Hold a mains inlet module and a USB socket upright behind the right wall of a benchtop centrifuge, on a chassis plate with M4 threads at (139, 12) and (139, 96) mm right of and behind the rotor axis. Their mounting face stands at x = 150 mm; the inlet snaps into a 54 x 27.5 mm opening centred at y 55, 21 mm above the plate, and the socket into a 15 mm square at y 70, 76 mm above it. Both have clips made for a 1.5 mm panel, the inlet reaches 26 mm inward, and a power cord may push or pull it with an assumed 50 N; the housing's inner face leans inward, from x = 155.5 mm beside the inlet to 154.1 mm beside the socket, and the product sells 4,000 a year.

The clips settle the gauge: both units snap into 1.5 mm sheet. A plain angle of galvanised DX51D, laser-cut and bent once, then does the job without tooling.

The upright is 100 mm wide and 90 mm high, which leaves 23 mm of sheet on each side of the inlet. The cord's 50 N bends it most at the lower edge of that opening, where 46 mm of width remains: 50 x 13.75 / (46 x 1.5² / 6) = 40 MPa, well below the yield of mild steel.

The opening starts 4 mm above the end of the bend, so bending does not distort it. The foot points inward, since the housing wall is only 5.5 mm away outside. Its two screw holes lie near the ends, beyond the inlet module, and a driver reaches them from above.

CAD program (build123d, mm):

```python
"""Inlet bracket. The origin lies on the rotor's axis, 27 mm below the top of the chassis plate."""

from build123d import *

USB = (70, 103)
INLET = (55, 48)
THIN = 1.5
BASE = 27
BRACKET_X = 150
BRACKET_SCREWS = [(139, 12), (139, 96)]
CUT = Mode.SUBTRACT
Z = Vector(0, 0, 1)


def outline(points):
    """A closed sketch through (x, y) or (x, y, corner radius)."""
    with BuildSketch() as sketch:
        Polygon(*[p[:2] for p in points], align=None)
        for x, y, radius in (p for p in points if len(p) == 3):
            fillet(sketch.vertices().sort_by_distance((x, y, 0))[0], radius)
    return sketch.face()


def prism(plane, points, length, mode=Mode.ADD):
    extrude(plane * outline(points), length, dir=plane.z_dir, mode=mode)


def rods(places, d, length, mode=Mode.ADD, along=Z, end_d=None):
    """Cylinders, or cones that end at end_d."""
    planes = [Plane(Vector(p), z_dir=along) for p in places]
    add([Solid.make_cone(d / 2, end_d / 2, length, p) if end_d else Solid.make_cylinder(d / 2, length, p) for p in planes], mode=mode)


def level(points, z):
    return [(x, y, z) for x, y in points]


def angle_section(u, v, leg_u, leg_v, t):
    """A bent angle with its outer corner at (u, v), signed legs and an inside radius of t."""
    a, b = u + t * leg_u / abs(leg_u), v + t * leg_v / abs(leg_v)
    return [(u, v, 2 * t), (u + leg_u, v), (u + leg_u, b), (a, b, t), (a, v + leg_v), (u, v + leg_v)]


with BuildPart() as bracket:
    prism(Plane.XZ.offset(-INLET[0] - 50), angle_section(BRACKET_X, BASE, -18, 90, THIN), 100)
    with BuildSketch(Plane.YZ.offset(BRACKET_X)):
        with Locations(INLET):
            Rectangle(54, 27.5)  # IEC 60320 C14 inlet module
        with Locations(USB):
            Rectangle(15, 15)
    extrude(amount=-THIN, mode=CUT)
    rods(level(BRACKET_SCREWS, BASE), 4.5, THIN, CUT)

result = bracket.part
```
